Each flank of a robot's lower arm is closed by a cast cover. Seal it against coolant mist and chips.

- Datum: the shoulder axis; x forward, z up, in mm.
- Arm and cover share a smooth outline of tangent arcs, given as centre x, z and radius: 0, 0, R66; 143, 146, R130 hollow; 344, 262, R330 hollow; 0, 445, R56; 236, 262, R330; 145, 108, R240. Straight tangents join them.
- M4 screws at (30, 49), (1, 166), (3, 285), (27, 403), (−45, 427), (−72, 338), (−81, 168), (−55, −16), in cover bosses of 7 mm radius.
- The cover's wall is 4 mm thick. Both faces are milled.
- Bearings and leads lie inside; keep the middle open.
- One outline should serve both flanks.
- 200 a year, no dedicated tooling.

The joint is over half a metre long and follows a curved outline, so a moulded seal would need a large tool for 200 pieces. A frame laser cut from 1 mm NBR sheet needs none, and the rubber stands coolant and oil.

The frame lies 0.3 mm inside the castings' outline, so that no rubber shows, and its band is 5.7 mm wide. This covers the 4 mm wall with some to spare for castings that do not quite match.

At each of the eight screws a tab of 7 mm radius repeats the cover's boss, with a 4.5 mm hole. Without the tabs the bosses would stand clear of the arm by the gasket's thickness, and the screws would bend the cover.

A flat sheet has no front or back, so the same piece fits both flanks.

The model, in CadQuery:

```python
"""Lower arm gasket, drawn flat from the shoulder axis: y here is the arm's z, and z the sheet's thickness."""

import math
import cadquery as cq

LOWER_ARM = 445
CLEAR = {2: 2.4, 2.5: 2.9, 3: 3.4, 4: 4.5, 5: 5.5, 6: 6.6, 8: 9, 10: 11, 12: 13.5, 16: 17.5}
GASKET_T = 1
ARM = [(0, 0, 66), (143, 146, -130), (344, 262, -330), (0, LOWER_ARM, 56), (236, 262, 330), (145, 108, 240)]        # side outline: x, z, radius
ARM_COVER = dict(height=17, reach=42, wall=4, boss=7, seat=9)
ARM_SCREWS = [(30, 49), (1, 166), (3, 285), (27, 403), (-45, 427), (-72, 338), (-81, 168), (-55, -16)]


def polar(r, degrees, x=0, y=0):
    return x + r * math.cos(math.radians(degrees)), y + r * math.sin(math.radians(degrees))


def band(circles, grow=0):
    """The arcs (x, y, r, start, sweep) of a taut band round the circles; straight lines join them."""
    rounds = [(x, y, r + grow) for x, y, r in circles]
    normals = [math.degrees(math.atan2(v - y, u - x) - math.acos((p - q) / math.hypot(u - x, v - y)))
               for (x, y, p), (u, v, q) in zip(rounds, rounds[1:] + rounds[:1])]
    arcs = []
    for k, (x, y, r) in enumerate(rounds):
        start, end = normals[k - 1], normals[k]
        sweep = (end - start) % 360 if r > 0 else -((start - end) % 360)
        arcs.append((x, y, r, start, sweep))
    return arcs


def outline(circles, grow=0):
    """The outline of a taut band that runs counter-clockwise round circles (x, y, r); a negative r bends it inward."""
    sketch = cq.Workplane("XY")
    for k, (x, y, r, start, sweep) in enumerate(band(circles, grow)):
        first, middle, last = (polar(r, start + sweep * f, x, y) for f in (0, 0.5, 1))
        sketch = sketch.lineTo(*first) if k else sketch.moveTo(*first)
        sketch = sketch.threePointArc(middle, last)
    return sketch.close()


def nearest(circles, at):
    """The point of the outline that is closest to a given point."""
    arcs = band(circles)
    points = []
    for (x, y, r, start, sweep), (u, v, q, next_start, _) in zip(arcs, arcs[1:] + arcs[:1]):
        toward = math.degrees(math.atan2(at[1] - y, at[0] - x)) + (0 if r > 0 else 180)
        turn = (toward - start) % 360 if r > 0 else (start - toward) % 360
        if turn <= abs(sweep):
            points.append(polar(r, toward, x, y))
        ax, ay = polar(r, start + sweep, x, y)
        bx, by = polar(q, next_start, u, v)
        dx, dy = bx - ax, by - ay
        t = ((at[0] - ax) * dx + (at[1] - ay) * dy) / (dx**2 + dy**2)
        t = min(max(t, 0), 1)
        points.append((ax + t * dx, ay + t * dy))
    return min(points, key=lambda p: math.dist(p, at))


def boss(circles, at, r):
    """The outline of a screw boss that is tied to the nearest wall."""
    return [(*at, r), (*nearest(circles, at), r + 3)]


circles = ARM
width = ARM_COVER["wall"] + 2
screws = ARM_SCREWS
m = 4
tab = ARM_COVER["boss"]

blank = outline(circles, -0.3).extrude(GASKET_T)
sheet = blank.cut(outline(circles, -width).extrude(GASKET_T))
for at in screws:
    sheet = sheet.union(outline(boss(circles, at, tab)).extrude(GASKET_T))
sheet = sheet.intersect(blank)
sheet = sheet.cut(cq.Workplane("XY").pushPoints(screws).circle(CLEAR[m] / 2).extrude(GASKET_T))

result = sheet
```
